A robot throws foam rings, 356 mm across and 235 g, up a ramp. This part is the surface they slide on, and it also guides rings in from a chute at the top. The team must see the ring through it.

Distances are up the ramp (s) and across from its middle (y), in mm:
- It lies under two 25 mm rails with centres at y = ±234.5, 494 over their outer faces; screws M5 at s = 230, 400 and 635.
- A ring guide stands on M5 posts at y = -190, s = 230, 400 and 590.
- Two wheel shafts pass at y = 150, s = 450 and 603; screw heads round them reach a radius of 30.
- A stop ends at s = 159.5.
- Uprights below the rails leave 444 between them. They begin at s = 735 at the rails' underside and, as the ramp rises at 58 degrees, 16 sooner for every 10 further below.
- A 20 mm rod crosses at s = 665, its axis 25 below the rails.

One a year, indoors, with knocks from rings and chute.

The sheet has to be clear, survive knocks and take a bend, so it is 3 mm polycarbonate, cut flat and bent hot over a form. No mould is needed for the single piece.

The flat part runs from 165 to 655 mm up the ramp and is 492 mm wide up to 649, 1 mm inside the rails' outer faces on each side. Above it, a 165 mm lip bends 15 degrees down, with a 30 mm inside radius. Its end lies about 42 mm lower, which opens the mouth toward the chute. The lip is 430 mm wide, so it passes between the uprights with 7 mm a side, and it clears the cross rod by more than 9 mm. Its outer corners are rounded to 20 mm. At 649 mm, 6 mm before the bend, the flat part narrows to the lip's width. The two inside corners there have a 5 mm radius, cut before the sheet is bent, because polycarbonate can crack from a sharp notch when the chute knocks the lip. The radius ends 1 mm short of the bend, and 11 mm of sheet is left above the rails' uppermost screw holes.

Nine 5.5 mm holes take the rail and guide screws. Two 64 mm openings clear the wheel shafts and the screw heads round them by 2 mm.

CAD program (build123d, mm):

```python
"""Launcher floor. x runs across the ramp (the brief's y), y up it (the brief's s); z = 0 is the sheet's underside, 3 mm below the rails."""

import math
from build123d import *

TUBE = 25
NO_4 = 2.84
CLEAR = {NO_4: 3.2, 4: 4.5, 5: 5.5, 6: 6.6, 8: 9, 10: 10.5}
INNER_Y = 247
TUBE_Y = INNER_Y - TUBE / 2
PANE = 3
PANE_W = 492
FLOOR_S = (165, 655)
STACK_S = (230, 400, 635)
FLOOR_LIP = (165, -15, 430)
LIP_R = 30
NECK = 6                                # the sheet narrows to the lip this far before the bend
NECK_R = 5                              # in the inside corners, which would crack if sharp
GUIDE_Y = -190
GUIDE_STACK = (230, 400, 590)
LAUNCH_Y = 150
LAUNCH_S = (603, 450)
FLOOR_HOLE = 64
BOTTOM = (Align.CENTER, Align.CENTER, Align.MIN)
CUT = Mode.SUBTRACT


def holes(d, points, plane=Plane.XY):
    """A sketch of round holes on a plane."""
    with BuildSketch(plane, mode=Mode.PRIVATE) as drilled:
        with Locations(*points):
            Circle(d / 2)
    return drilled.sketch


GUIDE_POSTS = [(GUIDE_Y, s) for s in GUIDE_STACK]
RAIL_POSTS = [(TUBE_Y, s) for s in STACK_S] + [(-TUBE_Y, STACK_S[2])]
FLOOR_BOLTS = [(-TUBE_Y, s) for s in STACK_S[:2]]


def pane(ends, lip, screws):
    """A clear sheet whose upper end is bent up or down into a lip."""
    length, angle, width = lip
    with BuildPart(mode=Mode.PRIVATE) as sheet:
        with Locations((0, sum(ends) / 2)):
            Box(PANE_W, ends[1] - ends[0], PANE, align=BOTTOM)
        fillet(sheet.edges().filter_by(Axis.Z).group_by(Axis.Y)[0], 8)
        if width < PANE_W:
            with Locations(*[(s * (PANE_W + width) / 4, ends[1]) for s in (1, -1)]):
                Box((PANE_W - width) / 2, 2 * NECK, PANE, align=BOTTOM, mode=CUT)
            fillet(sheet.edges().filter_by(Axis.Z).group_by(Axis.Y)[-2].sort_by(Axis.X)[1:3], NECK_R)
        with BuildSketch(Plane.XZ.offset(-ends[1])):
            Rectangle(width, PANE, align=(Align.CENTER, Align.MIN))
        bend = Axis((0, ends[1], PANE + LIP_R if angle > 0 else -LIP_R), (math.copysign(1, angle), 0, 0))
        revolve(axis=bend, revolution_arc=abs(angle))
        extrude(sheet.faces().sort_by(Axis.Y)[-1], length - math.radians(abs(angle)) * LIP_R)
        fillet(sheet.edges().filter_by(lambda e: abs(e.length - PANE) < 0.01).group_by(Axis.Y)[-1], 20)
        extrude(holes(CLEAR[5], screws), PANE, mode=CUT)
    return sheet.part


with BuildPart() as floor:
    add(pane(FLOOR_S, FLOOR_LIP, GUIDE_POSTS + RAIL_POSTS + FLOOR_BOLTS))
    extrude(holes(FLOOR_HOLE, [(LAUNCH_Y, s) for s in LAUNCH_S]), PANE, mode=CUT)

result = floor.part
```
